We need the barrel of a dry hull that carries sonar electronics to 300 m, so 30 bar presses on it from outside. Eight a year.

An end ring closes on each end. The rings are bored 390 mm and their seats for the tube lie 936 mm apart. Four outside ribs, each 12 mm thick, stand at 250 mm centres and will be cut to your outside diameter. Rings and ribs are joined to the tube for good, and the ring joints must be watertight. The end caps push on the rings with about 360 kN each.

Inside, a rack of electronics slides through the 390 mm bore. Outside, sonar rows leave you a free radius of 208 mm from the hull's axis. Salt water all round.

The bore and length are given, so the wall is what I choose. I take seamless extruded tube in 6061-T6, sawn to 936 mm. It welds well to rings and ribs, and eight a year justify nothing more special.

Welding lowers the yield to about 96 MPa, and that sets the wall. With 6 mm the hoop stress would be 2 x 3 x 201²/(201² - 195²) = 102 MPa, which is too much. With 8 mm it is 78 MPa. The outside is then 406 mm, a radius of 203, which leaves 5 mm to the sonar's limit.

Buckling does not govern. Between ribs the clear length is 238 mm, and the Windenburg-Trilling formula gives about 190 bar.

The tube stays plain, without holes or grooves. Seals belong in the rings, and threads in the rings and ribs.

CAD program (build123d, mm):

```python
"""Payload tube."""

from build123d import *

NOSE_JOINT = 1340
BAY_END = 330
CAP_T = 22
HULL_BORE = 390
PAYLOAD_START = BAY_END + CAP_T
PAYLOAD_WALL, PAYLOAD_RING_T, TUBE_SOCKET = 8, 30, 4
PAYLOAD_R = HULL_BORE / 2 + PAYLOAD_WALL
PAYLOAD_TUBE_L = NOSE_JOINT - PAYLOAD_START - 2 * (PAYLOAD_RING_T - TUBE_SOCKET)

with BuildPart() as tube:
    with BuildSketch():
        Circle(PAYLOAD_R)
        Circle(HULL_BORE / 2, mode=Mode.SUBTRACT)
    extrude(amount=PAYLOAD_TUBE_L)

result = tube.part
```
